- The last turning piece of a robot's wrist: the torch bolts to its front, a gear wheel drives it from behind.
- Datum: the tool face; distances run backward.
- Torch mount: a 45 H7 bore for its spigot, a nose 68 h7 outside, six M4 on a 55 circle, a 4 mm clocking pin at 13° on the same circle.
- Shaft seal for 68 runs from 8 to 13.
- Crossed roller bearing, bore 70, from 18 to 26. Its inner ring must be clamped.
- Gear wheel: screwed face at 32, six M4 threads on a 56 circle. Its rim, bored 70.03, runs forward over this piece to 26.5 and presses on the bearing's rear through a shim, 0.5 as drawn and chosen from 0.3 to 0.7.
- A 20 mm torch cable passes through the middle.
- Load: 10 kg centred 80 ahead; 22 N m peak twist, 51 N m peak tipping.
- Its zero position must be checkable with a gauge of two 4 mm pins. The second enters the fixed nose cap at 0°, 13 behind the tool face.
- 120 a year.

Everything here is concentric, so it is turned from C45 tube, with the holes made on the mill afterwards. Steel gives the seal a durable track and holds small threads.

From the front: a 68 nose, then a 74.6 collar from 16 to 18 that the bearing's inner ring bears against, then a 70.01 journal with a light grip. The piece ends at 31.4, which is 0.6 short of the wheel as drawn, and still 0.4 with the thinnest shim. Without that gap the screws would pull wheel and flange together and leave the ring loose.

Six M4 screws enter from the tool face in 8 mm counterbores, 9.5 deep. They sit at 30° between the tool threads, since both rings share an 11.5 mm wall. Only 1.5 mm remains between counterbore and bore, which is the price of a 45 bore inside a 68 nose.

The pin hole is reamed right through. A shallow 4 mm hole in the nose takes the zero gauge.

The part in build123d (millimetres):

```python
"""Tool flange. Its axis is Z, and the tool face lies at Z = 130: a place d behind that face is at Z = 130 - d."""

import math
from collections import namedtuple
from functools import cache
from build123d import *

PITCH = {3: 0.5, 4: 0.7, 5: 0.8, 6: 1, 8: 1.25, 10: 1.5, 12: 1.75, 16: 2, 18: 1}
TAP_DRILL = {3: 2.5, 4: 3.3, 5: 4.2, 6: 5, 8: 6.8, 10: 8.5, 12: 10.2, 16: 14, 18: 17}
CLEAR = {3: 3.4, 4: 4.5, 5: 5.5, 6: 6.6, 8: 9, 10: 11, 12: 13.5, 16: 18}
COUNTERBORE = {3: 6.5, 4: 8, 5: 10, 6: 11, 8: 14.5, 10: 17.5}
LEAD_IN = 0.5
LIGHT_GRIP = 0.01  # on a bearing's journal or in a thin bearing's seat
PROUD = 0.3  # a clamped bearing ring stands out of its seat by more than its width may lack
FLANGE = 130
ZERO = 4  # each axis has a pair of holes that a gauge's pins enter only at zero
WRIST_FRONT = 112
WRIST_BORE = 45
J6_BEARING = (70, 86, 8)
RING_GEAR_BACK = 98
NOSE_D = 68
FLANGE_PCD = 55
TOOL_PIN = 13
SIX = range(0, 360, 60)
ADD = Mode.ADD
CUT = Mode.SUBTRACT
PLANES = {"X": Plane.YZ, "Y": Plane.XZ, "Z": Plane.XY}
CENTRE = [(0, 0)]


def spot(axis, level, u=0, v=0):
    """The point at that level along an axis; u and v are the two other coordinates, in their order."""
    return Vector(*{"X": (level, u, v), "Y": (u, level, v), "Z": (u, v, level)}[axis[-1]])


def sign(side):
    return -1 if side[0] == "-" else 1


def across(axis, level):
    return Plane(spot(axis, level), x_dir=PLANES[axis[-1]].x_dir, z_dir=PLANES[axis[-1]].z_dir)


def on(side, level, at=CENTRE):
    """Places on a face that looks to that side, each with its z pointing out of the face."""
    return [Plane(spot(side, level, *p), x_dir=PLANES[side[-1]].x_dir, z_dir=spot(side, sign(side))).location for p in at]


def ring(pcd, angles, centre=(0, 0)):
    return [(centre[0] + pcd / 2 * math.cos(math.radians(a)), centre[1] + pcd / 2 * math.sin(math.radians(a))) for a in angles]


def outline(circles, inset=0):
    """The wire stretched anticlockwise round circles (u, v, radius; negative for a hollow), drawn in by inset."""
    circles = [(Vector(u, v), r - inset) for u, v, r in circles]
    if len(circles) == 1:
        return Wire.make_circle(circles[0][1], Plane(circles[0][0]))
    pairs = list(zip(circles, circles[1:] + circles[:1]))
    ways = [math.atan2((b - a).Y, (b - a).X) + math.asin((p - q) / (b - a).length) for (a, p), (b, q) in pairs]
    rim = lambda c, r, way: c + Vector(math.sin(way), -math.cos(way)) * r
    edges = []
    for k, ((a, p), (b, q)) in enumerate(pairs):
        turn = (ways[k] - ways[k - 1]) % math.tau - (math.tau if p < 0 else 0)
        if p:
            edges.append(Edge.make_three_point_arc(rim(a, p, ways[k - 1]), rim(a, p, ways[k - 1] + turn / 2), rim(a, p, ways[k])))
        edges.append(Edge.make_line(rim(a, p, ways[k]), rim(b, q, ways[k])))
    return Wire(edges)


def prism(axis, circles, a, b, mode=ADD, inset=0):
    extrude(across(axis, a) * Face(outline(circles, inset)), amount=abs(b - a), dir=spot(axis, b - a).normalized(), mode=mode)


def rod(axis, d, a, b, at=CENTRE, mode=ADD):
    with Locations(*on(axis[-1], (a + b) / 2, at)):
        Cylinder(d / 2, abs(b - a), mode=mode)


def turned(axis, profile, at=CENTRE, mode=ADD):
    """A profile of (radius, place along the axis), revolved."""
    solid = Solid.revolve(Face(Wire.make_polygon([(r, 0, t) for r, t in profile])), 360, Axis.Z)
    add([place * solid for place in on(axis[-1], 0, at)], mode=mode)


Feature = namedtuple("Feature", "kind side level at d depth above")


def drilled(side, level, at, d, depth, above=0):
    return Feature("drill", side, level, at, d, depth, above)


def blind(side, level, at, d, depth):
    """A drilled hole that ends in the drill's point."""
    return Feature("blind", side, level, at, d, depth, 0)


def reamed(side, level, at, d, depth):
    return Feature("ream", side, level, at, d, depth, 0)


def tapped(side, level, at, d, depth, through=False):
    return Feature("tap through" if through else "tap", side, level, at, d, depth, 0)


def recess(side, level, d, depth, at=CENTRE, above=0):
    return Feature("recess", side, level, at, d, depth, above)


def machine(features):
    for f in features:
        down = lambda depth: f.level - sign(f.side) * depth
        top, floor, r = down(-f.above), down(f.depth), f.d / 2
        if f.kind in ("face", "pocket"):
            prism(f.side, f.at, top, floor, CUT)
        elif f.kind == "lead-in":
            turned(f.side, [(0, top), (r + LEAD_IN, top), (r, floor), (0, floor)], f.at, CUT)
        elif f.kind == "seat":
            turned(f.side, [(0, top), (r + LEAD_IN, top), (r, down(LEAD_IN)), (r, floor), (0, floor)], f.at, CUT)
        elif f.kind == "tap":
            core, end = TAP_DRILL[f.d] / 2, f.depth + 2 * PITCH[f.d]
            turned(f.side, [(0, down(-0.5)), (r, down(-0.5)), (r, floor), (core, floor), (core, down(end)), (0, down(end + 0.6 * core))], f.at, CUT)
        elif f.kind == "blind":
            turned(f.side, [(0, down(-1)), (r, down(-1)), (r, floor), (0, down(f.depth + 0.6 * r))], f.at, CUT)
        else:
            rod(f.side, f.d, top, floor, f.at, CUT)


CAP_ANGLES = range(30, 390, 60)
J6_JOURNAL, J6_SHOULDER = (J6_BEARING[0] + LIGHT_GRIP) / 2, J6_BEARING[0] / 2 + 2.3
FLANGE_END = RING_GEAR_BACK + 2 * PROUD  # short of the wheel with the thinnest shim, so that its screws clamp the inner ring
TOOL_FLANGE = [(J6_JOURNAL - LEAD_IN, FLANGE_END), (J6_JOURNAL, FLANGE_END + LEAD_IN), (J6_JOURNAL, WRIST_FRONT), (J6_SHOULDER, WRIST_FRONT), (J6_SHOULDER, WRIST_FRONT + 2), (NOSE_D / 2, WRIST_FRONT + 2),
               (NOSE_D / 2, FLANGE - 1), (NOSE_D / 2 - 0.5, FLANGE), (WRIST_BORE / 2 + 0.5, FLANGE), (WRIST_BORE / 2, FLANGE - 0.5), (WRIST_BORE / 2, FLANGE_END + 1), (WRIST_BORE / 2 + 1, FLANGE_END)]
TOOL_HOLES, TOOL_PIN_AT = ring(FLANGE_PCD, SIX), ring(FLANGE_PCD, [TOOL_PIN])
RING_GEAR_SCREWS, RING_GEAR_SEAT = ring(56, CAP_ANGLES), 120.5
TOOL_FLANGE_FEATURES = [
    tapped("+Z", FLANGE, TOOL_HOLES, 4, 10),
    reamed("+Z", FLANGE, TOOL_PIN_AT, 4, FLANGE - FLANGE_END),
    drilled("+Z", FLANGE, RING_GEAR_SCREWS, CLEAR[4], FLANGE - FLANGE_END),
    recess("+Z", FLANGE, COUNTERBORE[4], FLANGE - RING_GEAR_SEAT, RING_GEAR_SCREWS),
]
FLANGE_ZERO = [blind("+X", NOSE_D / 2, [(0, FLANGE - 4)], ZERO, 2.5)]


@cache
def make_tool_flange():
    with BuildPart() as part:
        turned("Z", TOOL_FLANGE)
        machine(TOOL_FLANGE_FEATURES + FLANGE_ZERO)
    return part.part


result = make_tool_flange()
```
